Spray from a roller brush must stay under its hood, whose front lip is a sheet 1,200 mm long that leans 10 degrees, with its lower edge 90 mm above the glass. Design the curtain that closes this gap and gives way to 3 mm frame edges in both directions of travel. Measured from the lip's lower edge, M4 threads for it lie 11 mm up, at 98, 315 and 562 mm each side of the middle; a cable grommet 14 mm across sits 20 mm up and 14 mm off the middle, and a row of screw heads 7.6 mm across is centred 28 mm up. It lives in sun and water, and 300 are needed a year.

The curtain has to bend either way all day, so it is plain 2 mm EPDM, which stands sun and water. It is cut flat by laser: hung from the leaning lip, the sheet falls plumb by its own weight, and no mould is needed.

It is 1,192 mm long, just inside the hood's ends. As it hangs it stops 0.5 mm above the glass. That holds back the spray without dragging grit across the panel, and a 3 mm frame simply pushes it aside.

The top edge lies 22 mm above the lip's edge. This gives the six screws 11 mm of rubber above their centres and stays 2 mm below the row of screw heads. The cut sheet is about 112 mm high.

The holes are 4.5 mm for M4. A notch in the top edge, 15 mm wide and 9.5 mm deep, goes round the cable's grommet, so the skirt can be changed without unplugging anything.

The model, in CadQuery:

```python
"""Skirt."""

import math
import cadquery as cq

PIVOT_Z = 72
HEAD_TILT = 10
HEAD_HALF = 600
END_T = 4
END_IN = HEAD_HALF - END_T
NOSE_Y = 245
NOSE_Z = 109
LIP_H = 47
SKIRT_XS = [-315, -98, 98, 315]
TAB_X = 562
SKIRT_TOP, SKIRT_SCREW_Z, RUBBER_T, FLOOR_GAP = 84, 73, 2, 0.5
GROMMET_HOLE = 10
LEAD_X, LEAD_Z = -14, 82  # where the sensor lead passes the lip
SAG_R = 100
CLEAR = {3: 3.4, 4: 4.5, 5: 5.5, 6: 6.6, 8: 9}


def polar(length, angle, start=(0, 0)):
    return (start[0] + length * math.cos(math.radians(angle)), start[1] + length * math.sin(math.radians(angle)))


LIP = cq.Plane(origin=(0, NOSE_Y, 0), xDir=(-1, 0, 0), normal=(0, 1, 0))
LIP_LEAD = (-LEAD_X, LEAD_Z)


def above_glass(y, height):
    """The z in the head's frame at which a point at y stands so high above the glass."""
    tilt = math.radians(HEAD_TILT)
    return (height - PIVOT_Z + y * math.sin(tilt)) / math.cos(tilt)


def make_skirt():
    """Flat rubber sheet, drawn as it hangs from the leaning lip: plumb, down to the glass.
    The head's frame leans with the lip, whose top leans outward: x runs along the lip from its middle, y points outward and z up the lip.
    The lip's outer face is y = 245, and its lower edge is z = 62."""
    knee = NOSE_Z - LIP_H - 4
    reach = (knee - above_glass(NOSE_Y, FLOOR_GAP)) * math.cos(math.radians(HEAD_TILT))
    foot = polar(reach, HEAD_TILT - 90, (NOSE_Y, knee))
    outer_r = SAG_R + RUBBER_T
    bend = (NOSE_Y + outer_r, knee + outer_r * math.tan(math.radians(HEAD_TILT / 2)))  # centre of the sag
    skirt = (
        cq.Workplane("YZ")
        .moveTo(NOSE_Y, SKIRT_TOP)
        .lineTo(NOSE_Y, bend[1])
        .threePointArc(polar(outer_r, 180 + HEAD_TILT / 2, bend), polar(outer_r, 180 + HEAD_TILT, bend))
        .lineTo(*foot)
        .lineTo(*polar(RUBBER_T, HEAD_TILT, foot))
        .lineTo(*polar(SAG_R, 180 + HEAD_TILT, bend))
        .threePointArc(polar(SAG_R, 180 + HEAD_TILT / 2, bend), (NOSE_Y + RUBBER_T, bend[1]))
        .lineTo(NOSE_Y + RUBBER_T, SKIRT_TOP)
        .close()
        .extrude(END_IN, both=True)
    )
    openings = (
        cq.Workplane(LIP)
        .pushPoints([(x, SKIRT_SCREW_Z) for x in (-TAB_X, *SKIRT_XS, TAB_X)])
        .circle(CLEAR[4] / 2)
        .pushPoints([(LIP_LEAD[0], SKIRT_TOP)])
        .slot2D(2 * (SKIRT_TOP - LIP_LEAD[1]) + GROMMET_HOLE + 5, GROMMET_HOLE + 5, 90)  # notch for the sensor lead's grommet
        .extrude(RUBBER_T)
    )
    return skirt.cut(openings)


result = make_skirt()
```
